This beam guides a dispenser's head, 6.5 kg plus a 5 kg tool hanging 168 mm ahead of the carriage face, which runs 16 mm ahead of the rails' seats; 300 a year. From mid-span, x right and y up, it meets uprights at x ±229.5 (M8 at y ±26 and ±50, 6 mm dowel at y 0), two 400 mm rails at y ±50 (ten M3, 40 pitch), a 57 mm motor at x 296 (pilot 38.1, M4 on a 47.14 square) whose 25 mm pulley reaches 12 mm behind the rail seats, an idler slide (M4 at x −183, y ±7) and its jack (x −203, y ±8). It also carries end stops (M4 at x ±219.5 and ±228.5, y 38), a sensor (M3 at x −197, y −22 and −30; lead at x −211, y −26), cover posts (M4 at x ±242, y ±47), and covers with M3 screws in its edges, 10 mm behind the rail seats: top and bottom at x ±206, 270 and 320, top at ±229.5, left end at y ±62.

Both rails must lie in one plane, and the tool alone, 49 N x 179 mm = 8.8 N m about the rails, loads each with 88 N. One milled aluminium bar, 579 x 147.6 mm, carries everything. Its back is faced first; then rail seats, shoulder and belt way are cut in one set-up, so they are true to each other.

Under the rails the bar is 20 mm thick. With its ends held, a land 57 mm wide bends 88 x 444³ / (192 x 69,000 x 37,900) = 0.015 mm. The lower rail rests on a shoulder 2 mm high, which sets it straight.

Between the lands runs a belt way 34 mm wide and 14 mm deep. It clears the pulley by 4.5 mm each side and leaves a 6 mm floor for the idler's screws. The motor sits in a pocket 4 mm deep at the back, which brings its bearing nearer the belt; its screws bite in the thick lands. M8 heads are sunk below the seats.

The model, in CadQuery:

```python
"""Beam core: x and y as in the brief; z points ahead from the belt way's floor, and the rail seats are at z 14."""

import math
import cadquery as cq

DOWN = (0, 0, -1)
LEFT = (-1, 0, 0)
BOTH = (-1, 1)
PITCH = {3: 0.5, 4: 0.7, 5: 0.8, 6: 1, 8: 1.25, 10: 1.5}
CORE = {3: 2.5, 4: 3.3, 5: 4.2, 6: 5, 8: 6.8, 10: 8.5}
CLEAR = {3: 3.4, 4: 4.5, 5: 5.5, 6: 6.6, 8: 9, 10: 11}
SUNK = {3: (6.5, 3), 4: (8, 4.4), 5: (9.5, 5.2), 6: (11, 6.2), 8: (14, 8.5)}  # counterbore, depth
DOWEL_TIGHT = 5.98
LEAD_IN = 0.3
T = 1.2
WIDTH = 500
PLATE_T, CAR_Z, BELT_WAY = 6, 30, 17
MOTOR_SIDE = 56.4
PILOT_BORE = 38.2
MOTOR_SUNK, MOTOR_POCKET, POCKET_R = 4, MOTOR_SIDE + 1, 4.3  # the motor lies in a pocket, so that the belt runs near its bearing
MOTOR_HOLES = [(sx * 23.57, sy * 23.57) for sx in BOTH for sy in BOTH]
TENSIONER_SCREWS = [(-23, s * 7) for s in BOTH]
JACK_X = -43
JACK_SCREWS = [(JACK_X, s * 8) for s in BOTH]
SENSOR_SCREWS = [(-6, s * 4) for s in BOTH]
LEAD_HOLE = 9
BUFFER_H = 10
BUFFER_GAP = 2
END_STOP_SCREWS = [(12.5, 0), (21.5, 0)]
RAIL, GUIDE = (15, 10, 400, 40, 10), (32, 42, 16, 4, 4)  # MGN15C
SEAT_Z = CAR_Z - GUIDE[2]
SHOULDER = 2
RAIL_Y = 50
RAIL_SCREWS = [((k - (RAIL[4] - 1) / 2) * RAIL[3], s * RAIL_Y) for s in BOTH for k in range(RAIL[4])]
CAR_L = 90
IDLER_X = -160
SENSOR_AT = (-191, -26)
X_LEAD_AT = (-211, -26)
TRAVEL = 300
END_X, END_Y = (TRAVEL + CAR_L) / 2 + BUFFER_GAP + BUFFER_H, 38  # end stops
BEAM_H = 150
SPAN = 444
COLUMN_T = 15
COLUMN_X = (SPAN + COLUMN_T) / 2
COVER_SCREWS = [(sx * 242, sz * 47) for sx in BOTH for sz in BOTH]
X_MOTOR_X = 296
CORE_X, CORE_H = (-WIDTH / 2 + T, 330), BEAM_H - 2 * T
CORE_SCREW_YS, EDGE_Z = (-50, -26, 26, 50), 4
REAR_COVER_XS = (-206, 206)
BOX_XS = (270, 320)
END_SCREW_Y = 62


def spread(centres, pattern):
    return [(cx + x, cy + y) for cx, cy in centres for x, y in pattern]


def blind_thread(d, depth):
    """(radius, depth) corners of a tapped blind hole: the thread, three pitches of core and the drill's point."""
    core, floor = CORE[d] / 2, round(depth + 3 * PITCH[d], 1)
    return [(d / 2, 0), (d / 2, depth), (core, depth), (core, floor), (0, floor + core * math.tan(math.radians(31)))]


def threads(places, d, depth):
    """Tapped blind holes, as solids to cut, at the points of a workplane that faces out of the work."""
    profile = [(0, 0)] + [(r, -z) for r, z in blind_thread(d, depth)]
    tool = cq.Workplane("XZ").polyline(profile).close().revolve(360, (0, 0), (0, 1)).val()
    return places.eachpoint(lambda loc: tool.moved(loc), True)


# the section: rail seats, the shoulder beside the lower one, and the belt way
side, shoulder_y = CORE_H / 2, -RAIL_Y - RAIL[0] / 2
core = (
    cq.Workplane("YZ", origin=(CORE_X[0], 0, 0))
    .polyline([
        (-side, -PLATE_T),
        (side, -PLATE_T),
        (side, SEAT_Z),
        (BELT_WAY, SEAT_Z),
        (BELT_WAY, 0),
        (-BELT_WAY, 0),
        (-BELT_WAY, SEAT_Z),
        (shoulder_y, SEAT_Z),
        (shoulder_y, SEAT_Z + SHOULDER),
        (-side, SEAT_Z + SHOULDER),
    ])
    .close()
    .extrude(CORE_X[1] - CORE_X[0])
)

# screws and leads from the front
seats = cq.Workplane("XY", origin=(0, 0, SEAT_Z))
end_stops = [(s * (END_X + x), END_Y) for s in BOTH for x, _ in END_STOP_SCREWS]
core = core.cut(threads(seats.pushPoints(RAIL_SCREWS + spread([SENSOR_AT], SENSOR_SCREWS)), 3, 8))
core = core.cut(threads(seats.pushPoints(COVER_SCREWS + end_stops), 4, 9))
core = (
    core.copyWorkplane(cq.Workplane("XY", origin=(IDLER_X, 0, 0)))
    .pushPoints(TENSIONER_SCREWS + JACK_SCREWS)
    .hole(4)
)
core = (
    core.copyWorkplane(seats)
    .pushPoints([(s * COLUMN_X, y) for s in BOTH for y in CORE_SCREW_YS])
    .cboreHole(CLEAR[8], *SUNK[8])
)
core = core.copyWorkplane(seats).pushPoints([X_LEAD_AT]).hole(LEAD_HOLE)

# dowels, with a lead-in at the back
back = cq.Workplane(cq.Plane((0, 0, -PLATE_T), (1, 0, 0), DOWN))
core = (
    core.copyWorkplane(back)
    .pushPoints([(s * COLUMN_X, 0) for s in BOTH])
    .cskHole(DOWEL_TIGHT, DOWEL_TIGHT + 2 * LEAD_IN, 90)
)

# pocket, pilot bore and screw holes of the motor
pocket = (
    cq.Workplane("XY", origin=(X_MOTOR_X, 0, -PLATE_T))
    .box(MOTOR_POCKET, MOTOR_POCKET, MOTOR_SUNK, centered=(True, True, False))
    .edges("|Z")
    .fillet(POCKET_R)
)
core = core.cut(pocket)
motor = cq.Workplane(cq.Plane((X_MOTOR_X, 0, MOTOR_SUNK - PLATE_T), (1, 0, 0), DOWN))
core = (
    core.copyWorkplane(motor)
    .pushPoints([(0, 0)])
    .cskHole(PILOT_BORE, PILOT_BORE + 2 * LEAD_IN, 90)
)
core = core.cut(threads(motor.pushPoints(MOTOR_HOLES), 4, 7))

# screws in the edges
for s in BOTH:
    edge = cq.Workplane(cq.Plane((0, s * CORE_H / 2, EDGE_Z), (1, 0, 0), (0, s, 0)))
    xs = REAR_COVER_XS + BOX_XS
    if s > 0:
        xs += (-COLUMN_X, COLUMN_X)
    core = core.cut(threads(edge.pushPoints([(x, 0) for x in xs]), 3, 7))
end = cq.Workplane(cq.Plane((CORE_X[0], 0, EDGE_Z), (0, 1, 0), LEFT))
core = core.cut(threads(end.pushPoints([(s * END_SCREW_Y, 0) for s in BOTH]), 3, 7))

result = core
```
